Two posts carry the tilting head of a reel gripper, and this is the right one. Its top meets the underside of a crossbeam, a 60 mm square tube with corner radii of 7.5 mm, whose front face is flush with the post's; 546 mm lower, on its centre line, it joins a tube 60 mm wide and 40 mm deep that leans forward at 45° to a pivot 180 mm ahead, where up to 1,490 N pulls down. On its rear face a push-button valve is held by two M4 screws, 417 mm above the lower joint, one on the centre line and one 18 mm outboard; an M5 screw for a tube clip sits 128 mm above the joint and 14 mm inboard. Twelve a year are needed, for indoor use.

The pivot's offset sets the size: 1,490 N × 180 mm = 268 N m bends the post fore and aft over its whole length. Hollow section of 60 × 40 × 3 mm in S235 has a section modulus of about 6,700 mm³ that way, which gives 40 MPa. The same section as the leaning tube lets the two meet edge to edge.

The lower end is sawn at 22.5°, half the angle of the bend, so both tubes show the same outline at the mitre. The upper end is square to the crossbeam. Its front wall comes under the beam's rounded edge, which leaves a gap of 1.5 mm at the wall's inner face and 7.5 mm at its outer face. The weld must fill this gap along the whole front, since that wall carries the full 40 MPa.

A 3 mm wall is thin for threads and the inside cannot be reached, so the screws go into blind rivet nuts. They need two 6 mm holes and one of 7 mm, in the rear wall only. All three lie on the flat between the corner radii. The two 6 mm holes take a fifth of the rear wall's width, which raises the stress there to about 47 MPa.

CAD program (OpenSCAD, mm):

```openscad
// Right upright.

$fn = 96;
eps = 0.01;

RIVET_NUT = [[4, 6], [5, 7]];  // blind rivet nuts: size, hole
TUBE_W = 60;
TUBE_T = 3;
TUBE_R = 6;
TUBE_D = 40;  // depth of the uprights
UPRIGHT_X = 124;
CROSS_Z = 938;
KNEE_TOP = 392;
KNEE_ANGLE = 45;
BUTTON_X = 136;
RIGHT_BUTTON_Z = 809;
BUTTON_SCREWS = [-12, 6];
UPRIGHT_CLIP_X = 110;
UPRIGHT_CLIP_Z = 520;

module hole(d, depth) {
    translate([0, 0, -depth])
        cylinder(d = d, h = depth + eps);
}

module rounded_rectangle(width, depth, corner) {
    offset(r = corner)
        square([width - 2 * corner, depth - 2 * corner], center = true);
}

// Hollow section, EN 10219 or 10210, along z; start bevels the lower cut, rising toward +y.
module box_tube(depth, length, start = 0, wall = TUBE_T, corner = TUBE_R) {
    difference() {
        translate([0, 0, -depth])
            linear_extrude(height = length + depth)
                difference() {
                    rounded_rectangle(TUBE_W, depth, corner);
                    rounded_rectangle(TUBE_W - 2 * wall, depth - 2 * wall, corner - wall);
                }
        rotate([start, 0, 0])
            translate([-TUBE_W, -depth, -2 * depth])
                cube([2 * TUBE_W, 2 * depth, 2 * depth]);
    }
}

module upright_hole(x, z, size) {
    translate([x - UPRIGHT_X, TUBE_D / 2, z - KNEE_TOP])
        rotate([-90, 0, 0])
            hole(lookup(size, RIVET_NUT), TUBE_T + 1);
}

// In the rear wall, for the rivet nuts of the push-button valves and a tube clip
module upright_holes() {
    for (x = BUTTON_SCREWS)
        upright_hole(BUTTON_X + x, RIGHT_BUTTON_Z, 4);
    upright_hole(UPRIGHT_CLIP_X, UPRIGHT_CLIP_Z, 5);
}

difference() {
    box_tube(TUBE_D, CROSS_Z - KNEE_TOP, start = -KNEE_ANGLE / 2);
    upright_holes();
}
```
